The first reduction of a steering servo needs a wheel that a 13-tooth steel pinion on the motor (module 0.3, 20°, shift +0.4) drives at 79:13, 13.8 mm away. It passes 0.15 N m to a pinion on its own axis, which has a knurled 4.7 mm stub, and it turns at up to 2,240 rpm in both directions, greased. The only room is a slot 2.6 mm high between a fixed floor and the next wheel, and a fixed bearing foot of 8.6 mm stands 16.8 mm from the axis. Plan for 10,000 a year.

Height is scarce and load is low: 0.15 N m at an 11.85 mm pitch radius is only about 13 N at the teeth. A plain disc 1.8 mm thick carries that and leaves 0.8 mm of the slot to share above and below.

The ratio and pinion give 79 teeth at module 0.3. They are shifted inward by 0.4 of the module, which balances the pinion's outward shift and keeps the centres at 13.8 mm. The tips measure 24.1 mm across and pass the bearing foot by almost 0.5 mm.

Brass runs well against a steel pinion at this speed and cuts cleanly at so small a module. The blank is turned and reamed from bar, then hobbed. The 4.66 mm bore grips the knurled stub with 0.04 mm of interference, and a chamfer at its upper mouth guides the stub in.

CAD program (FreeCAD, mm):

```python
"""First wheel."""

import math
import FreeCAD as App
import Part
from FreeCAD import Vector

MESH_1 = 0.3, 13, 79, 0.4, -0.4  # motor to gear 1
PRESSURE_ANGLE, BACKLASH = 20, 0.03
STUB_PRESS = 0.04
WHEEL_1_FACE = 1.8
STUB_1_D = 4.7
WHEEL_MOUTH = 0.25


def wheel_of(mesh):
    return mesh[0], mesh[2], mesh[4]


def tip_d(module, teeth, shift):
    return module * (teeth + 2 + 2 * shift)


def polar(radius, angle):
    return Vector(radius * math.cos(angle), radius * math.sin(angle), 0)


def spline(points):
    curve = Part.BSplineCurve()
    curve.interpolate(points)
    return curve.toShape()


def gear_outline(module, teeth, shift):
    """Involute teeth with round roots; one tooth points to +x."""
    alpha = math.radians(PRESSURE_ANGLE)
    base, tip = module * teeth / 2 * math.cos(alpha), tip_d(module, teeth, shift) / 2
    root, foot = tip - 2.25 * module, tip - 2.02 * module

    def half_tooth(radius):
        roll = math.acos(min(base / radius, 1))
        on_pitch = (math.pi / 2 + 2 * shift * math.tan(alpha) - BACKLASH / module) / teeth
        return on_pitch + math.tan(alpha) - alpha - math.tan(roll) + roll

    radii = [foot + (tip - foot) * k / 5 for k in range(6)]
    step = 2 * math.pi / teeth
    edges = []
    for at in (k * step for k in range(teeth)):
        rising = [polar(r, at - half_tooth(r)) for r in radii]
        falling = [polar(r, at + half_tooth(r)) for r in reversed(radii)]
        edges.append(spline(rising))
        edges.append(Part.Arc(rising[-1], polar(tip, at), falling[0]).toShape())
        edges.append(spline(falling))
        edges.append(Part.Arc(falling[-1], polar(root, at + step / 2), polar(foot, at + step - half_tooth(foot))).toShape())
    return Part.Face(Part.Wire(edges))


wheel = gear_outline(*wheel_of(MESH_1)).extrude(Vector(0, 0, WHEEL_1_FACE))

# countersunk bore, 90 degrees
bore_r = (STUB_1_D - STUB_PRESS) / 2
mouth_r = STUB_1_D / 2 + WHEEL_MOUTH
profile = Part.makePolygon([
    Vector(0, 0, 0),
    Vector(bore_r, 0, 0),
    Vector(bore_r, 0, WHEEL_1_FACE - (mouth_r - bore_r)),
    Vector(mouth_r, 0, WHEEL_1_FACE),
    Vector(0, 0, WHEEL_1_FACE),
    Vector(0, 0, 0),
])
bore = Part.Face(profile).revolve(Vector(0, 0, 0), Vector(0, 0, 1), 360)

result = wheel.cut(bore)
Part.show(result)
```
